At the wrist end of a prosthetic hand's frame this part anchors a flexible bellows and lets the wiring through. Taking y = 0 at the frame's end face and z = 0 on the bellows' centre line, the frame has a pocket 30.4 mm wide, from z = −4.7 to 2.6 and at least 12 mm deep, with an M4 screw coming down at y = −6.5; at y = 8 the part receives the bellows' clamp, a 30 × 5.4 mm tube that enters 4 mm, and round it a silicone bead 1 mm high and 1.2 mm long. The clamp's flange, 34 × 9 mm, squeezes the bellows' end wall against the part's face. Twelve 0.6 mm wires and their plugs, up to 5 × 3.2 mm, must pass through, the wrist's movement tugs at it lightly, it meets sweat and splashes, and 200 are made a year.

Two hundred pieces a year don't pay for a mould with cores from both ends, so it is printed in PA12 and painted.

A hollow tongue, 30 × 7 mm and 12 mm long, slides into the frame's pocket. Its walls are 1.1 mm. Across its middle stands a 9 mm post with a 5 mm bore for a brass M4 insert, since a screw that is undone for service would wear a nylon thread. The post leaves over 9 mm on each side for wires and plugs.

Outside the frame the section grows to 36.5 × 9.6 mm, which gives a shoulder that butts on the frame's end face. In its mouth a 4 mm deep seat takes the clamp's tube with 0.15 mm all round for adhesive, and a step 0.85 mm high stops it. A shallow rebate round the seat takes the silicone bead, and the clamp's flange shuts it in, so the bellows can't pull out.

The model, in CadQuery:

```python
"""Socket terminal. y = 0 is the frame's end face; the bellows' centre line lies at z = 80 (BRIDGE_Z)."""

import cadquery as cq

PRINT_PLAY, PRINT_FIT = 0.2, 0.3  # in sintered nylon: at each side of a slide, and across a hole or slot
BRIDGE_Z, NOSE_W, NOSE_H, NOSE_R = 80, 36.5, 9.6, 3.5
BELLOWS_FROM = 8
CLAMP_TUBE = (30, 5.4, 2.6)
CLAMP_L = 4
CLAMP_STOP = 0.7
BEAD = 1
BEAD_L = 1.2
TERMINAL_W = 30
TERMINAL_Z = (75.6, 82.6)
TERMINAL_L = 12
TERMINAL_WALL = 1.1
TERMINAL_SCREW_Y = -6.5


def duct(wide, high, radius, y0, y1, z=BRIDGE_Z):
    return (
        cq.Workplane("XZ", origin=(0, max(y0, y1), z))
        .rect(wide, high)
        .extrude(abs(y1 - y0))
        .edges("|Y")
        .fillet(radius)
    )


def grown(section, by):
    wide, high, radius = section
    return wide + 2 * by, high + 2 * by, radius + by


def clamp_seat(y, into):
    """The terminal's mouth: a rebate for the bellows' bead, and the seat that the clamp bottoms in."""
    rebate = duct(*grown(CLAMP_TUBE, BEAD + PRINT_FIT / 2), y, y + into * (BEAD_L + PRINT_PLAY))
    return rebate.union(duct(*grown(CLAMP_TUBE, PRINT_FIT / 2), y, y + into * CLAMP_L))


middle, high = sum(TERMINAL_Z) / 2, TERMINAL_Z[1] - TERMINAL_Z[0]
terminal = (
    duct(TERMINAL_W, high, 2, -TERMINAL_L, 0, middle)
    .faces("<Y")
    .edges()
    .chamfer(0.3)
    .union(duct(NOSE_W, NOSE_H, NOSE_R, 0, BELLOWS_FROM))
    .cut(clamp_seat(BELLOWS_FROM, -1))
    .cut(duct(*grown(CLAMP_TUBE, -CLAMP_STOP), 1, BELLOWS_FROM))
    .cut(duct(TERMINAL_W - 2 * TERMINAL_WALL, high - 2 * TERMINAL_WALL, 1, -TERMINAL_L, 2.5, middle))
)

boss = cq.Workplane("XY", origin=(0, TERMINAL_SCREW_Y, TERMINAL_Z[0])).circle(9 / 2).extrude(high)
bore = cq.Workplane("XY", origin=(0, TERMINAL_SCREW_Y, TERMINAL_Z[0] + 1)).circle(5 / 2).extrude(high - 1)  # for an M4 heat-set insert

result = terminal.union(boss).cut(bore)
```
